A drone's arm plugs into its body by hand, many times a day. This part is the tongue between them: fixed in the arm for good, sliding in the body. Datum: z = 0 at the arm's end face, +z into the body.

- Arm's socket: 48.8 × 32.6 mm, corner radius 5.1, from z = 0 to -18.
- Body's socket: 48 × 31 mm, corner radius 5, 33 mm deep, on the same axis.
- An electrical plug seats its flange at z = 27. Behind the flange its body, 45.8 × 28 mm with corner radius 3.65, reaches 4 mm back into the part. Leads run on through to the arm.
- Bending of 11 N·m at z = 0, across the 31 mm height.
- Slides in without jamming; rain and grit.
- 1,200 a year.

Leads and plug need a clear passage, so the part is a box. I saw it from an extruded 6061 section with stock outside and mill the outside of both ends to fit. At the sliding end the 46.3 × 28.5 mm bore stays as extruded, which leaves the plug 0.25 mm a side for potting.

The sliding end is 47.9 × 30.9 mm, 0.05 mm clear on each side, with a 0.5 mm chamfer to find the socket. Its broad walls are 1.2 mm thick, because they carry the bending, and the narrow ones 0.8 mm. The modulus is about 1,700 mm³, so 11 N·m gives some 6.5 MPa. Stiffness and a good fit matter here, not strength.

The fixed end is 48.6 × 32.4 mm and leaves a 0.1 mm bond line all round. Its broad walls would be almost 2 mm thick, so a relief inside thins them to 1.2 mm. The relief stops 2 mm short of the arm's end face, where the bending peaks.

The model, in CadQuery:

```python
"""Spigot."""

import cadquery as cq

STUB_END = 157
SOCKET_W = 48
SOCKET_H = 31
SOCKET_R = 5
SOCKET_LEAD = 0.5
SPIGOT, SPIGOT_BORE, SPIGOT_FROM, SPIGOT_TO, SPIGOT_PLAY = (48.6, 32.4, SOCKET_R), (46.3, 28.5, 3.9), 130, 175, 0.1
SPIGOT_RELIEF, SPIGOT_SHOULDER = (42, 30, 4.5), 2  # it lightens the broad walls of the bonded end, and stops that far short of the arm's end face
BOND_LEAD = 0.3


def block(w, l, r, z0, z1):
    return cq.Workplane("XY", origin=(0, 0, z0)).rect(w, l).extrude(z1 - z0).edges("|Z").fillet(r)


# z = 0 at the arm's end face, +z into the frame
nose, w, h = STUB_END - SPIGOT_FROM, SOCKET_W - SPIGOT_PLAY, SOCKET_H - SPIGOT_PLAY
spigot = (
    block(w, h, SOCKET_R, -0.5, nose)
    .faces(">Z").edges().chamfer(SOCKET_LEAD)
    .union(block(*SPIGOT, STUB_END - SPIGOT_TO, -0.5))
    .faces("<Z").edges().chamfer(BOND_LEAD)
    .cut(block(*SPIGOT_BORE, STUB_END - SPIGOT_TO, nose))
    .cut(block(*SPIGOT_RELIEF, STUB_END - SPIGOT_TO, -SPIGOT_SHOULDER))
)

result = spigot
```
